An air slide needs its name and type where a machine builder can read them from above. The place is the flat top of the housing, hard-anodised aluminium, 82.5 mm wide and 165 mm long with nothing moving over it. Oil mist settles there and gets wiped off with a rag, so edges must not lift. We need 500 a year, and the wording may change between batches.

Polyester film stands oil and wiping, and its adhesive back needs no holes in the housing. At 0.2 mm it adds almost nothing to the height.

The label is 25.4 x 78 mm, well inside the flat face, so no edge hangs over the housing's broken corners. Its own corners are rounded to 1.5 mm because a rag catches a sharp corner first and peels it.

I have it laser-cut: for 500 a year with changing wording, a cutting die would bring little. The print is separate from this outline.

The model, in FreeCAD:

```python
"""Top label."""

import FreeCAD as App
import Part
from FreeCAD import Vector

IN = 25.4
LABEL_T, LABEL_R = 0.2, 1.5
TOP_LABEL_W, TOP_LABEL_L = 1 * IN, 78.0
width = TOP_LABEL_W
length = TOP_LABEL_L

film = Part.makeBox(width, length, LABEL_T, Vector(-width / 2, -length / 2, 0))
corners = [
    e for e in film.Edges
    if abs(e.Vertexes[0].Z - e.Vertexes[-1].Z) > LABEL_T / 2
]
film = film.makeFillet(LABEL_R, corners)

result = film
Part.show(result)
```
